The drive screw of a hexapod leg turns in a pair of angular contact bearings, 25 × 47 mm. This nut clamps their inner rings against the screw's collar.

- Screw journal: M25×1.5, from the cup's face to 1.5 mm past the bearing's face, so that the nut clamps before its thread runs out.
- The inner ring's face is 32 mm in diameter. Cage and outer ring must not be touched.
- Room: a 47 mm bore while the nut is fitted, 43 mm once the reducer is in, and 10.5 mm from the bearing's face to the reducer's cup.
- It is tightened to 40 N m from the cup's side, down that bore, while a 6 mm hexagon key through the middle holds the screw.
- Axial load: 8 kN in use, both ways, and 34 kN if the leg runs onto its lower stop at full speed and stalls there: 25 kN from the motor and 9 kN from its rotor's momentum.
- It must not loosen under reversing load and must come off for service.
- 36 a year.

No spanner reaches the rim inside a 47 mm bore, so the nut is driven from its face: four Ø4 holes on a 33.5 mm circle take a pin socket, which leaves the middle free for the key.

It is turned from 42CrMo4, Ø42 and 9.5 mm long, with thread and bearing face cut in one chucking so that they are square. A boss Ø32, 0.5 mm high, touches the inner ring alone. At a friction of 0.12, 40 N m clamps with about 11 kN.

For locking, a 1 mm slit runs half way through, 3 mm behind the front face. A countersunk M3 screw draws this lip onto the thread's flanks, and lets go again for service.

In such a stall the 5.5 mm of thread behind the slit can carry the load alone: 34,000/(π × 25 × 5.5 × 0.5) = 157 MPa.

The part in CadQuery (millimetres):

```python
"""Spindle nut. The face toward the fitter is z = 0; the slit goes half way through."""

import cadquery as cq

CLEAR = {3: 3.4, 4: 4.5, 5: 5.5, 6: 6.6, 8: 9}
SUNK_HEAD = 2.24  # of the thread's diameter, ISO 10642
LEAD_IN = 0.5
THRUST_BORE = 25
LOCK_NUT_FACE_D = 32
LOCK_NUT_D = 42
LOCK_NUT_T = 9.5
LOCK_LIP_T = 3
LOCK_SLIT_W = 1
LOCK_THREAD = 3
LOCK_PCD, LOCK_PIN_D, LOCK_PINS = (THRUST_BORE + LOCK_NUT_D) / 2, 4, 4
RIM_CHAMFER = 0.3


def spindle_nut_section():
    """Its boss bears on the inner ring alone."""
    back = LOCK_NUT_T - LEAD_IN
    bore, face, rim = THRUST_BORE / 2, LOCK_NUT_FACE_D / 2, LOCK_NUT_D / 2
    return (
        cq.Workplane("XZ")
        .polyline([
            (bore, 0),
            (rim - RIM_CHAMFER, 0),
            (rim, RIM_CHAMFER),
            (rim, back - RIM_CHAMFER),
            (rim - RIM_CHAMFER, back),
            (face, back),
            (face, LOCK_NUT_T),
            (bore, LOCK_NUT_T),
        ])
        .close()
    )


slit = (
    cq.Workplane("XY", origin=(0, 0, LOCK_LIP_T))
    .box(LOCK_NUT_D, 2 * LOCK_NUT_D, LOCK_SLIT_W, centered=(False, True, False))
)

nut = (
    spindle_nut_section()
    .revolve(360, (0, 0, 0), (0, 1, 0))
    .faces("<Z").workplane(origin=(0, 0, 0))
    .polarArray(LOCK_PCD / 2, 180 / LOCK_PINS, 360, LOCK_PINS)
    .hole(LOCK_PIN_D)
    .pushPoints([(LOCK_PCD / 2, 0)])
    .hole(LOCK_THREAD)
    .pushPoints([(LOCK_PCD / 2, 0)])
    .cskHole(CLEAR[LOCK_THREAD], SUNK_HEAD * LOCK_THREAD, 90, depth=LOCK_LIP_T)
    .cut(slit)
)

result = nut
```
